Between the bristles of a robot vacuum's main roller, soft wipers have to sweep fine dust off hard floors. The base is an ABS tube, 18 mm across and 158 mm long, with end flanges 24 mm across. On it lie three bristle strips, 120 degrees apart, with backs 6 mm wide and 1 mm thick; they must be held down for good. The strips form a V, turning 55 degrees from the middle to each end, and stop 3 mm short of the ends. Their bristles reach a radius of 19.4 mm. The dust inlet lies behind the middle of the roller. Guard wires cross the mouth 28 mm to each side of the middle and come within 16 mm of the axis. The roller runs at 1,200 rpm, with the V's ends leading, and up to 0.14 N m. It hangs in a hinged deck that floats about 3 mm up and down, and rests on the floor by its weight. Yearly volume: 40,000.

Three separate wipers would each need a groove and glue, and so would the bristle strips. One TPE moulding over the tube does both jobs: a sleeve with the blades on it.

The sleeve is 22 mm across, so it covers the strips' 1 mm backs with another 1 mm and locks them down. It closes over their ends too, as they stop 3 mm short.

The three blades stand midway between the strips and follow the same V, so dirt moves toward the inlet. With six rows 60 degrees apart, each spread over 55 degrees, some row is nearly always on the floor, as the blades reach as far as the bristles. A blade tapers from about 2.4 mm at its root to 1.3 mm at its tip, so its bend spreads along it instead of gathering at the root. It ends at 19.4 mm, level with the bristles, so that both bear on a hard floor. A blade 0.6 mm shorter would miss it: the bristles alone would carry the roller, and in the 9 ms from one strip to the next it drops only about 0.4 mm, so the blades would touch only if the bristles bent. Notches 2.4 mm wide, down to a radius of 12.5 mm, let the guard wires pass with 3.5 mm to spare in depth and 0.6 mm on each side.

The part in CadQuery (millimetres):

```python
"""Roller blade. The three blades are one with a soft sleeve, moulded over the core and the backs of the bristle rows."""

import cadquery as cq

SIDES = (-1, 1)
ROLLER_R = 19.5
ROLLER_L = 158
SLEEVE_R = 11
ROLLER_ROWS = 3
ROLLER_TWIST = 55
WIRE_Y = 28
CORE_D = 18
ROW_END = 3


def twisted(section, half_length=ROLLER_L / 2):
    """A section swept along both arms of the roller's V."""
    arm = (
        cq.Workplane("XY")
        .placeSketch(section)
        .twistExtrude(half_length, ROLLER_TWIST * half_length / (ROLLER_L / 2))
    )
    return arm.union(arm.mirror("XY")).rotate((0, 0, 0), (0, 0, 1), -ROLLER_TWIST / 2)


def wire_grooves():
    """The guard's wires pass here."""
    return (
        cq.Workplane("XY", origin=(0, 0, side * WIRE_Y)).circle(30).circle(SLEEVE_R + 1.5).extrude(1.2, both=True)
        for side in SIDES
    )


def bristle_section():
    """The bristles stand on a broad back, which the sleeve covers."""
    return (
        cq.Sketch()
        .circle(CORE_D / 2 + 1)
        .push([(10, 0)])
        .rect(20, 6, mode="i")
        .reset()
        .circle(CORE_D / 2 - 0.5, mode="s")
        .polygon([
            (CORE_D / 2, -1.4),
            (ROLLER_R + 1, -3),
            (ROLLER_R + 1, 3),
            (CORE_D / 2, 1.4),
            (CORE_D / 2, -1.4),
        ])
        .circle(ROLLER_R - 0.1, mode="i")
        .clean()
    )


blade = (
    cq.Sketch()
    .polygon([
        (CORE_D / 2 + 0.5, -1.3),
        (ROLLER_R + 0.3, -0.6),
        (ROLLER_R + 0.3, 0.6),
        (CORE_D / 2 + 0.5, 1.3),
        (CORE_D / 2 + 0.5, -1.3),
    ])
    .circle(ROLLER_R - 0.1, mode="i")  # it reaches as far as the bristles
)

result = (
    cq.Workplane("XY", origin=(0, 0, -ROLLER_L / 2))
    .circle(SLEEVE_R)
    .circle(CORE_D / 2)
    .extrude(ROLLER_L)
)

twisted_blade = twisted(blade)
for i in range(ROLLER_ROWS):
    result = result.union(twisted_blade.rotate((0, 0, 0), (0, 0, 1), (i + 0.5) * 360 / ROLLER_ROWS))

for groove in wire_grooves():
    result = result.cut(groove)

bristle_row = twisted(bristle_section(), ROLLER_L / 2 - ROW_END)
for i in range(ROLLER_ROWS):
    result = result.cut(bristle_row.rotate((0, 0, 0), (0, 0, 1), i * 360 / ROLLER_ROWS))
```
